- Connects a hose to the drain of a slurry bowl.
- The bowl's floor is flat acrylic underneath, with a 9 mm drain hole. The joint must be tight and is never opened.
- Hose: soft silicone, 6.4 mm bore, 9.6 mm outside. It leaves downwards and has to turn sideways above a deck that lies 95 mm below the bowl.
- A pump draws through it at up to 300 mL/min, so there is hardly any pressure. The liquid is water with fine ceria, which settles wherever it can.
- The hose is pulled off now and then for cleaning.
- One piece a year.

Because the bowl is acrylic, I make this of acrylic too: the two can be cemented, with no seal or thread to hold slurry. A flange 26 mm across and 5 mm thick gives about 470 mm² of joint round the 9 mm hole.

The shank is 8 mm, which stretches the 6.4 mm hose by a quarter. With suction and almost no pressure that grips well enough without a barb, and the hose still comes off for cleaning. The whole piece is 24 mm long and leaves 71 mm above the deck for the hose's bend.

The bore is 5.2 mm. At 300 mL/min the slurry moves at about 0.24 m/s, which helps to carry the ceria along. The wall is then only 1.4 mm, the weak point when someone tugs the hose sideways, so a short cone widens the shank to 12 mm at the flange. It is a simple turning job from rod.

Under the bowl's 9 mm hole, a plain 5.2 mm bore would leave a flat ledge 1.9 mm wide all round, where the ceria would settle. So the top of the bore has a 60° countersink, 9 mm across and 3.3 mm deep, which stays within the 5 mm flange and takes nothing from the joint.

CAD program (CadQuery, mm):

```python
"""Drain spigot. Cemented under the bowl, for a hose of 6.4 mm bore."""

import cadquery as cq

SPIGOT_L = 24

# (diameter, z)
profile = [
    (5.2, -SPIGOT_L),
    (8 - 2 * 0.7, -SPIGOT_L),
    (8, -SPIGOT_L + 0.7),
    (8, -7),
    (12, -5),
    (26, -5),
    (26, 0),
    (9, 0),  # countersunk to the bowl's 9 mm hole, so that no ledge holds ceria
    (5.2, -3.3),
]

result = (
    cq.Workplane("XZ")
    .polyline([(d / 2, z) for d, z in profile])
    .close()
    .revolve(360, (0, 0, 0), (0, 1, 0))
)
```
